Two motor controllers and a small circuit board lie in a bay in an aircraft's lower wing skin. The bay needs a lid that carries them and helps to cool them.

Datum: centre of the opening; x along the wing, y across it, in mm.

- Opening: 140.6 x 64.6, corners 5.3. A ledge lies 1.19 under the outer surface, with pilot holes for 2.2 mm screws at ±65.5, ±27.5.
- Controllers: 58 x 24 each, centred at x 16, y ±12.3, 26 g each. Under each case is a block of cooling fins, 49 x 16 and 5 high, which must reach the airflow. Heat-conducting tape holds each case to the lid.
- Each gives off about 10 W in hover.
- Circuit board: two M3 screws at x -43, y ±18.
- The outside must be flush with the wing.
- Removable for service; dry, -10 to 45 °C.
- 240 a year, two to an aircraft.

The lid is also a heat spreader, so plastic is out. I use 5052-H32 sheet, laser-cut, tumbled and painted. At 1.2 mm it fills the 1.19 mm step to the ledge and lies flush.

Each controller has a window of 51 x 17 mm. The fins pass through with 1 mm to spare at each end and 0.5 mm at each side, and stand 3.8 mm out in the air. The rim of the case, 3.5 mm wide, is taped to the sheet round the window and passes heat into it. Between the windows 7.6 mm of metal remains, which keeps the sheet stiff and joins the two warm areas.

The plate measures 140 x 64 mm with 5 mm corners, 0.3 mm smaller than the opening on each side. The corner holes are 2.4 mm for the 2.2 mm screws, and the board's two are 3.4 mm for M3. Controllers, board and lid come out as one unit, so they can be wired and checked on the bench.

CAD program (FreeCAD, mm):

```python
"""Bay cover. It carries the two lift controllers and spreads their heat."""

import FreeCAD as App
import Part
from FreeCAD import Vector

M3_CLEAR = 3.4
SINK_RIM = 4
BAY_SIZE = (140, 64)
COVER_T, LEDGE, COVER_R = 1.2, 7, 5
ESC, ESC_X, ESC_Y = (58, 24, 10), 16, 12.3
JUNCTION_X = -43
JUNCTION_PITCH = 36


def grid(x, y):
    return [(i * x / 2, j * y / 2) for j in (-1, 1) for i in (1, -1)]


def cover_screws(size):
    return grid(size[0] - LEDGE - 2, size[1] - LEDGE - 2)


def sink_window(size):
    return [s - 2 * SINK_RIM + 1 for s in size[:2]]


def rounded_plate(length, width, radius, x=0, y=0):
    corner = Vector(x - length / 2, y - width / 2, -COVER_T / 2)
    plate = Part.makeBox(length, width, COVER_T, corner)
    upright = [e for e in plate.Edges if e.BoundBox.ZLength > COVER_T / 2]
    return plate.makeFillet(radius, upright)


def hole(radius, x, y):
    return Part.makeCylinder(radius, COVER_T, Vector(x, y, -COVER_T / 2))


cuts = [hole(1.2, x, y) for x, y in cover_screws(BAY_SIZE)]
for side in (1, -1):
    cuts.append(hole(M3_CLEAR / 2, JUNCTION_X, side * JUNCTION_PITCH / 2))
    cuts.append(rounded_plate(*sink_window(ESC), 1, ESC_X, side * ESC_Y))

result = rounded_plate(*BAY_SIZE, COVER_R).cut(cuts)
Part.show(result)
```
